On the vertical axis of a small gantry, one piece joins the ball nut, the guide block and the tool. From the screw's axis: the guide block's top lies 15 mm to one side, with four M3 threads 3.5 mm deep on a 20 mm square, and its length with seals is 45.4 mm. The nut runs on a 12 mm screw and has a body 21.98 mm across and 27 mm long behind an 8 mm flange with six M4 screws on a 32 mm circle: two on the line through the axis parallel to the guide block's top, the other four 45 degrees to either side of that line. The tool, on the side away from the block, needs four M4 threads on a 25 mm square and must clear end pieces that reach 13.5 mm from the axis. These stand 182 mm apart, and 100 mm of travel must fit between them with flange and 4 mm screw heads. The load is 10 kg, 65 mm from the axis; 400 are needed a year.

Milled from 6061-T6, the block is 40 mm wide and 30 mm thick. Its tool face stands 15 mm from the screw's axis, 1.5 mm clear of the end pieces.

Length is the tight size. The guide block's screws pass right through from the tool face, 10 mm either side of the axis, where an 11 mm radius nut seat would cut them. Both rows therefore lie ahead of the seat, at 13 and 33 mm. With a seat 27.5 mm deep and 0.8 mm of wall left, the carriage comes to 63 mm, and 3.5 mm of overrun remains at each end.

The load tips the block with 98.1 N x 0.065 m = 6.4 N m, or 320 N on a pair of screws 20 mm apart. M3 x 30 screws in 3.1 mm counterbores reach 3.1 mm into the block's threads. The seat, bored to 22.01 mm, centres the nut. Two M3 threads in one side take a switch flag.

The part in CadQuery (millimetres):

```python
"""Carriage."""

import math
import cadquery as cq

EDGE = 0.5  # chamfer on milled edges and bearing seats
M3, M3_HOLE, M3_SINK = (3, 0.5), 3.4, 6
M4 = (4, 0.7)
SEAT_D = 22.01
CARRIAGE_W = 40
CARRIAGE_H = 30
SCREW_WAY = 15
LONG_CARRIAGE_L = 63  # on X and Z: room for a long guide block's screws ahead of the nut
NUT_SEAT_DEPTH = 27.5  # bored like a bearing seat, it centres the nut
TOOL_SQUARE, TOOL_ROW, TOOL_DEPTH = 25, 20, 10  # tool face: 4 x M4, first row TOOL_ROW from the end
FLAG_AT, FLAG_PITCH, FLAG_DEPTH = 31, 10, 6  # 2 x M3 in one side, for a switch flag
BLOCK_SINK = 3.1  # depth of the counterbores for the guide block's screws
NUT_THREAD = 9.2
TAP_ROOM = 1.6  # pitches of drilled hole under a blind thread
FLANGE_CIRCLE = 32
FLANGE_ANGLES = (0, 45, 135, 180, 225, 315)
BLOCK_ACROSS = 20
BLOCK_ALONG, BLOCK_AT = 20, 23  # long guide block: its holes' pitch along the rail, its middle from the carriage's end
SIDES = (-1, 1)
FLANGE_SCREWS = [(FLANGE_CIRCLE / 2 * math.cos(math.radians(a)), FLANGE_CIRCLE / 2 * math.sin(math.radians(a))) for a in FLANGE_ANGLES]


def tool_holes():
    return [(s * TOOL_SQUARE / 2, TOOL_ROW + k * TOOL_SQUARE) for s in SIDES for k in (0, 1)]


def block_holes():
    return [(a * BLOCK_ACROSS / 2, BLOCK_AT + b * BLOCK_ALONG / 2) for a in SIDES for b in SIDES]


def blind_thread(part, points, thread, depth):
    """Blind tapped holes, downward from points on the part's workplane."""
    d, pitch = thread
    return (
        part.pushPoints(points)
        .hole(d, depth)
        .pushPoints(points)
        .hole(d - pitch, depth + TAP_ROOM * pitch)
    )


length = LONG_CARRIAGE_L
left, top = -CARRIAGE_W / 2, CARRIAGE_H / 2

end_face = cq.Workplane("ZX", origin=(0, length, 0))  # local x is Z, local y is X
top_face = cq.Workplane("XY", origin=(0, 0, top))
flag_face = cq.Workplane("ZY", origin=(left, FLAG_AT, 0))

block = (
    cq.Workplane("XY")
    .box(CARRIAGE_W, length, CARRIAGE_H, centered=(True, False, True))
    .edges("|Z")
    .chamfer(EDGE)
    .faces("<Z or >Z")
    .edges()
    .chamfer(EDGE)
)

block = (
    block.copyWorkplane(end_face)
    .pushPoints([(0, 0)])
    .hole(SCREW_WAY)
    .pushPoints([(0, 0)])
    .cskHole(SEAT_D, SEAT_D + 2 * EDGE, 90, depth=NUT_SEAT_DEPTH)
)
block = blind_thread(block, [(z, x) for x, z in FLANGE_SCREWS], M4, NUT_THREAD)

block = (
    block.copyWorkplane(top_face)
    .pushPoints(block_holes())
    .cboreHole(M3_HOLE, M3_SINK, BLOCK_SINK)
)
block = blind_thread(block, tool_holes(), M4, TOOL_DEPTH)

block = blind_thread(
    block.copyWorkplane(flag_face), [(s * FLAG_PITCH / 2, 0) for s in SIDES], M3, FLAG_DEPTH
)

result = block
```
